A servo's angle sensor must follow the output gear without lost motion, yet side loads on the gear mustn't reach the sensor's track. This piece joins the two.

Looking along the common axis:
- Socket in the steel gear: 3.8 mm square, 2 mm deep. Its two corners on the +x side have 1.6 mm radii, the other two 1.05 mm.
- Sensor shaft: 2 mm in diameter, with one flat 0.5 mm from the axis on the −x side. It enters the socket by 1.8 mm, from the open end.
- The piece goes into the gear first; the shaft is pushed in later, blind.
- Both joints must fit one way only and have no play, although socket and shaft vary by a few hundredths.
- Motion ±75 degrees, very small torque, some grease.

3,000 a year are needed.

No play and loose tolerances pull against each other, and crushed ribs settle it. The body stands 0.05 mm clear of the socket and of the shaft on every side. Small round ribs reach 0.045 mm past each mating surface and flatten as the parts go together. Five ribs face the socket and three the shaft, two of those on the flat.

Acetal suits this: it yields at the ribs, springs back a little, and is slightly soft between gear and sensor. It is moulded, which forms ribs and keyed shapes at no extra work, and everything runs along the axis, so the mould needs no slides.

The outside copies the socket's square with two rounder corners, and the hole copies the shaft's flat, so each joint goes together at one angle only. These shapes don't tell the two ends apart, though: turned over about the x axis, the piece can still be forced in, with blunt rib ends first and no chamfer in the hole to meet the shaft. So the end with the chamfered outer edge must go into the gear first, and that is looked at before the push. The height of 1.9 mm nearly fills the socket. The thinnest wall is 0.8 mm. Chamfers of 0.3 mm and tapered rib ends guide both pushes, the second of them blind.

The part in CadQuery (millimetres):

```python
"""Sensor coupler."""

import math
import cadquery as cq

LEAD_IN = 0.3
KEY_W = 3.8
KEY_R = 1.05
KEY_NOSE_R = 1.6
COUPLER_H, COUPLER_PLAY, CRUSH, CRUSH_R, CRUSH_Y = 1.9, 0.05, 0.045, 0.3, 0.5  # a side: its walls stand clear and its ribs are crushed
POT_SHAFT_D = 2
POT_FLAT_X = -0.5


def pot_shaft_profile(play):
    """Sketch of the potentiometer's shaft with its flat, with play all round."""
    r, flat_x = POT_SHAFT_D / 2 + play, POT_FLAT_X - play
    half = math.sqrt(r**2 - flat_x**2)
    return cq.Workplane("XY").moveTo(flat_x, -half).threePointArc((r, 0), (flat_x, half)).close()


# keyed outside and inside; crush ribs take up the moulding's scatter, so that the sensor has no play
width = KEY_W - 2 * COUPLER_PLAY
coupler = (
    cq.Workplane("XY")
    .box(width, width, COUPLER_H, centered=(True, True, False))
    .edges("|Z and <X").fillet(KEY_R - COUPLER_PLAY)
    .edges("|Z and >X").fillet(KEY_NOSE_R - COUPLER_PLAY)
    .faces(">Z").chamfer(LEAD_IN)
    .cut(pot_shaft_profile(COUPLER_PLAY).extrude(COUPLER_H))
)
reach = POT_SHAFT_D / 2 + 2 * COUPLER_PLAY
coupler = coupler.edges(
    cq.selectors.BoxSelector((-reach, -reach, -0.1), (reach, reach, 0.1), boundingbox=True)
).chamfer(LEAD_IN)

# Outer ribs, tapered toward the socket's floor, and inner ones, tapered toward the shaft
rib_l, outer, inner = COUPLER_H - 2 * LEAD_IN, KEY_W / 2 + CRUSH - CRUSH_R, CRUSH_R - CRUSH
outer_rib = (
    cq.Workplane("XZ")
    .polyline([(0, 0), (CRUSH_R, 0), (CRUSH_R, rib_l), (CRUSH_R / 2, rib_l + LEAD_IN), (0, rib_l + LEAD_IN)])
    .close()
    .revolve(360, (0, 0), (0, 1))
)
inner_rib = outer_rib.mirror("XY").translate((0, 0, COUPLER_H))

for x, y in [(outer, 0), (-outer, -CRUSH_Y), (-outer, CRUSH_Y), (-CRUSH_Y, -outer), (-CRUSH_Y, outer)]:
    coupler = coupler.union(outer_rib.translate((x, y, 0)))
for x, y in [(POT_SHAFT_D / 2 + inner, 0), (POT_FLAT_X - inner, -CRUSH_Y), (POT_FLAT_X - inner, CRUSH_Y)]:
    coupler = coupler.union(inner_rib.translate((x, y, 0)))

result = coupler
```
